- Guides one end of a contact bar that lies across the end of a slow vehicle and works a safety switch.
- Datum: the axis of the shoulder screw that carries the bar, at the frame's outer end face.
- Screw: shoulder 6 mm in diameter and 12 mm long, head 10 mm. The bar sits on the outer side, the head on the inner side, where it presses the switch.
- The bar must move inward by 6 mm and then stop.
- The frame's end plate, 5 mm thick, has its underside 23 mm above the datum.
- The switch's carrier plate stands 15 mm inboard of the datum and is joined to this piece.
- The bar's other screw is 760 mm away, on a separate guide.
- Load: the switch's 15 N spring. Up to 0.06 m/s the vehicle halts before the bar bottoms.
- 240 a year, outdoors.

The 12 mm shoulder must leave 6 mm of travel, so the plate is 6 mm thick: 12 - 6 = 6. Its outer face is then also the bar's inner stop.

It is a 30 x 40 mm piece of S235, laser-cut and welded under the end plate. One side edge meets the switch's carrier plate 15 mm from the axis, which gives a second weld.

The opening is a slot, 9 mm wide and 6.4 mm high. Upright, it leaves the shoulder 0.4 mm, so the bar does not droop. Sideways it leaves 3 mm, which takes up the scatter between two guides welded 760 mm apart and the bar's skew when only one end is pressed. The 10 mm head still overlaps the slot's upper and lower edges by 1.8 mm each, and cannot pull through. The slot stays free of coating, which would eat up the 0.4 mm. Bare S235 rusts outdoors, though, and rust in so small a gap can seize the shoulder, so that the bar no longer works the switch. So the slot is packed with water-resistant grease from the outer side, where 6 mm of the shoulder lie open between plate and bar, and the bar is pressed a few times to work it through. This is done once the screw is tight: its thread passes the slot on the way in, and thread lock doesn't hold on a greasy thread. At each service the slot is greased again in the same way, and the bar pressed at both ends to see that it runs free.

The model, in FreeCAD:

```python
"""Trip guide."""

import FreeCAD as App
import Part
from FreeCAD import Vector

FRAME_TOP = 660
RAIL_H = 60
FRAME_UNDER = FRAME_TOP - RAIL_H
TRIP_Z = 577
SWITCH_W = 30
GUIDE_H = 40
GUIDE_T = 6
GUIDE_SLOT = (9, 6.4)  # kept free of coating; greased once the screw is tight, and at each service


def slot_overall(length, width):
    r = width / 2
    x = length / 2 - r
    return Part.Face(Part.Wire([
        Part.LineSegment(Vector(-x, -r, 0), Vector(x, -r, 0)).toShape(),
        Part.Arc(Vector(x, -r, 0), Vector(x + r, 0, 0), Vector(x, r, 0)).toShape(),
        Part.LineSegment(Vector(x, r, 0), Vector(-x, r, 0)).toShape(),
        Part.Arc(Vector(-x, r, 0), Vector(-x - r, 0, 0), Vector(-x, -r, 0)).toShape(),
    ]))


def make_trip_guide():
    top = FRAME_UNDER - TRIP_Z
    bottom = top - GUIDE_H
    guide = Part.makeBox(SWITCH_W, GUIDE_H, GUIDE_T, Vector(-SWITCH_W / 2, bottom, 0))
    corners = [
        e for e in guide.Edges
        if abs(e.CenterOfMass.y - bottom) < 0.01 and abs(e.CenterOfMass.z - GUIDE_T / 2) < 0.01
    ]
    guide = guide.makeFillet(4, corners)
    return guide.cut(slot_overall(*GUIDE_SLOT).extrude(Vector(0, 0, GUIDE_T)))


result = make_trip_guide()
Part.show(result)
```
